- Joins a spray nozzle to a water pipe in a touchless car wash.
- Pipe: stainless, 33.7 mm outside, 5 mm wall. It may be bored from the side to suit. Datum: the pipe's axis.
- Nozzle: G1/4 thread 12 mm long, under a 14 mm hexagon. The hexagon's seat lies 22 mm from the axis.
- Pressure 100 bar; the jet pushes back with up to 26 N.
- The joint must stay tight for years in detergent, and worn nozzles are changed on site.
- 3,600 a year.

The pipe's 5 mm wall is too thin for a 12 mm thread, so the thread needs a collar of its own, welded in. Stainless 304 matches the pipe for TIG welding and stands the detergent.

A 13 mm slice of 19.05 mm round bar, drilled and tapped G1/4 right through, takes the whole nozzle thread. No turning is needed. The wall left outside the thread is 2.9 mm: 10 MPa × 13.2 / (2 × 2.9) = 23 MPa, so pressure is no issue for the wall. The thread is parallel and doesn't seal by itself: anaerobic sealant makes it tight and keeps the jet as it was aimed. Each new nozzle needs fresh sealant on a cleaned thread.

With its face 22 mm from the axis, the boss stands 5 mm proud of the pipe. That leaves room for a fillet weld below the nozzle's hexagon. Its inner end reaches almost 3 mm into the 23.7 mm bore, which narrows the flow a little at each nozzle.

The model, in FreeCAD:

```python
"""Nozzle boss. z = 0 is the nozzle's seat, 22 mm from the pipe's axis; z points away from the pipe."""

import FreeCAD as App
import Part
from FreeCAD import Vector

G14 = 13.16
BOSS_D = 19.05
BOSS_L = 13

base = Vector(0, 0, -BOSS_L)
boss = Part.makeCylinder(BOSS_D / 2, BOSS_L, base)
bore = Part.makeCylinder(G14 / 2, BOSS_L, base)

result = boss.cut(bore)
Part.show(result)
```
